- Closes the top of a round robot base, between a lit ring at the rim and the foot of a central pedestal.
- Datum: the robot's axis, and the ring's flat top as z 0. That top runs from radius 230 to 244 mm, and the cover must hold the ring down.
- The pedestal's foot is 344 × 352 mm; its rounded corners reach x ±158, y ±161. It rests level at z 14.
- Four M4 posts, length to suit, stand at about x ±72, y ±148. The pedestal's brackets share their screws.
- The cover is lowered over a finished column, whose equipment and cables reach 123 mm to the side.
- It carries only the pedestal's shell.
- Seen from all sides; 600 a year; indoors.

The part is wide, shallow and lightly loaded, and 600 a year would not repay an injection mould 484 mm across. It is vacuum formed from PC-ABS with a 3 mm wall, then routed and painted.

The rim has a radius of 242 mm, so its edge lands on the ring's flat top and traps it. The lip leans in by 3 mm over its 9 mm height, which lets the cover leave the mould.

From there the surface climbs to a flat seat at z 14. The seat is a rounded square of 350 × 358 mm, 3 mm larger than the pedestal's foot at the middle of each side and about 1 mm at the corners, so the foot lies wholly on the flat.

The opening is 250 × 250 mm with 30 mm corners. It passes the column's equipment and cables with 2 mm to spare, and the pedestal hides its edge. Four 4.5 mm holes in the flat take the screws.

CAD program (CadQuery, mm):

```python
"""Top cover."""

import math
import cadquery as cq

CLEAR = {3: 3.4, 4: 4.5, 5: 5.5, 6: 6.6, 8: 9}  # clearance holes, ISO 273
WALL = 3
DRAFT = 3
BASE_R = 280
LIGHT_TOP = 216
COVER_TOP = 230
COVER_LIP = [(242, 0), (239, 9), (0, 9)]
COVER_CONE_R, COVER_SEAT, COVER_FULLNESS = 234, (175, 179), 7  # the cone rises to a squarish seat for the pedestal
COVER_OPENING, COVER_OPENING_R = 250, 30
WAIST_Z, NECK_TOP = 546, 574  # the pedestal's waist and top, as heights above the floor
WAIST, FOOT = (67, 87, 46, 5), (172, 176, 24, 10)  # half width, half depth, corner radius, crown of the face
FOOT_SCREW_X, FOOT_SCREW_Z = 73, 243
SHROUD_FOOT_HOLE = 22
SHROUD_PLAY = 0.1


def polar(r, angles):
    return [(r * math.cos(math.radians(a)), r * math.sin(math.radians(a))) for a in angles]


def cover_body(inset=0.0, below=0.0):
    """The top cover as a solid; with inset, the room under it."""
    (r0, _), (r1, lip_top) = COVER_LIP[:2]
    lean = (r0 - r1) / lip_top
    rim = r0 - inset * math.hypot(1, lean)
    top = lip_top - inset
    dish = (
        cq.Workplane("XZ")
        .polyline([(0, -below), (rim + below * lean, -below), (rim - top * lean, top), (0, top)])
        .close()
        .revolve(360, (0, 0, 0), (0, 1, 0))
        .faces(">Z")
        .edges()
        .fillet(2 + WALL - inset)
    )
    angles = range(0, 360, 5)
    seat = [polar(((abs(x) / COVER_SEAT[0]) ** COVER_FULLNESS + (abs(y) / COVER_SEAT[1]) ** COVER_FULLNESS) ** (-1 / COVER_FULLNESS) - inset / 3, [a])[0]
            for a, (x, y) in zip(angles, polar(1, angles))]
    parameters = [float(k) for k in range(len(angles) + 1)]
    cone = (
        cq.Workplane("XY", origin=(0, 0, top))
        .spline(polar(COVER_CONE_R - inset / 3, angles), periodic=True, parameters=parameters, makeWire=True)
        .workplane(offset=COVER_TOP - LIGHT_TOP - inset - top)
        .spline(seat, periodic=True, parameters=parameters, makeWire=True)
        .loft(ruled=True)
    )
    return dish.union(cone)


def shroud_section(z):
    """Half of the pedestal's outline at z; every size flares as a parabola from the waist to the foot."""
    u = (WAIST_Z - z) / (WAIST_Z - COVER_TOP)
    a, b, r, crown = (waist + (foot - waist) * u * u for waist, foot in zip(WAIST, FOOT))
    x = a - (b - crown) * math.tan(math.radians(DRAFT))
    return (
        cq.Sketch()
        .segment((-x, crown - b), (-a, 0))
        .segment((-a, 0), (a, 0))
        .segment((a, 0), (x, crown - b))
        .arc((x, crown - b), (0, -b), (-x, crown - b))
        .assemble()
        .vertices("<Y")
        .fillet(r)
        .moved(cq.Location((0, 0, z - COVER_TOP)))
    )


def shroud_body():
    """Half of the pedestal as a solid."""
    sections = [shroud_section(COVER_TOP + (NECK_TOP - COVER_TOP) * k / 8) for k in range(9)]
    return cq.Workplane("XY").placeSketch(*sections).loft()


def on_shroud(x, z):
    """A point on the shroud's face and the normal there."""
    shroud = shroud_body()
    line = cq.Edge.makeLine(cq.Vector(x, -BASE_R, z - COVER_TOP), cq.Vector(x, 0, z - COVER_TOP))
    point = min(line.intersect(shroud.val()).Vertices(), key=lambda v: v.Y).Center()
    return point, shroud.faces("<Y").val().normalAt(point)


def cover_hole():
    """The hole under the bracket behind a foot screw."""
    point, normal = on_shroud(FOOT_SCREW_X, FOOT_SCREW_Z)
    inside = point - normal * (WALL + SHROUD_PLAY)
    outward = cq.Vector(normal.x, normal.y, 0).normalized()
    slope = math.asin(normal.z)
    heel = inside + outward * (inside.z * math.tan(slope))
    hole = heel - outward * SHROUD_FOOT_HOLE
    return abs(hole.x), abs(hole.y)


hole_x, hole_y = cover_hole()

opening = (
    cq.Workplane("XY")
    .box(COVER_OPENING, COVER_OPENING, COVER_TOP - LIGHT_TOP, centered=(True, True, False))
    .edges("|Z")
    .fillet(COVER_OPENING_R)
)

cover = (
    cover_body()
    .cut(cover_body(WALL, 1))
    .cut(opening)
    .copyWorkplane(cq.Workplane("XY", origin=(0, 0, COVER_TOP - LIGHT_TOP)))
    .rarray(2 * hole_x, 2 * hole_y, 2, 2)
    .hole(CLEAR[4])
)

result = cover
```
